Four ends of 25 mm round steel tube carry a drying rack on tiles, decking or paving. Each needs a cover that grips the ground, does not mark it and hides the cut edge. The tube comes down at only 6.5 degrees to the floor, so the cover stands on the lower edge of its closed end and not on its face. It may carry up to 135 N and gets dragged, rained on and left in the sun. It goes on by hand after painting, without glue, and must not pull off when the rack is lifted. That makes 80,000 a year.

TPE grips the floor and can be stretched over the tube, so no fastening is needed. The bore is 24.2 mm, 0.8 mm under the tube, and the cap holds over a 30 mm length. A 1 mm chamfer at the mouth helps it start.

The side wall is about 2.7 mm at the closed end, where it stands on the ground, and the end itself is 2.5 mm thick. Keeping the two close avoids sink marks and gives rubber to wear on the side that rubs. The outside edge of the closed end has a 2.5 mm radius, so the cap rests on a rounded edge at that shallow angle.

It is injection moulded in a simple two-plate tool. The outside widens by half a degree a side towards the mouth for draft, and the soft cap strips off its core.

The part in CadQuery (millimetres):

```python
"""Foot cap. Its floor is at z = 0 and its mouth toward -z."""

import math

import cadquery as cq

CAP_D, CAP_L, CAP_WALL = 29.5, 30, 2.5
CAP_BORE = 24.2  # stretched over the tube

mouth_r = CAP_D / 2 + (CAP_L + CAP_WALL) * math.tan(math.radians(0.5))

cap = (
    cq.Workplane("XZ")
    .polyline([(0, CAP_WALL), (CAP_D / 2, CAP_WALL), (mouth_r, -CAP_L), (0, -CAP_L)])
    .close()
    .revolve(360, (0, 0), (0, 1))
    .faces(">Z")
    .edges()
    .fillet(CAP_WALL)
)
cap = cap.cut(cq.Workplane("XY").circle(CAP_BORE / 2).extrude(-CAP_L))
cap = cap.faces("<Z").edges(cq.selectors.RadiusNthSelector(0)).chamfer(1)  # lead-in

result = cap
```
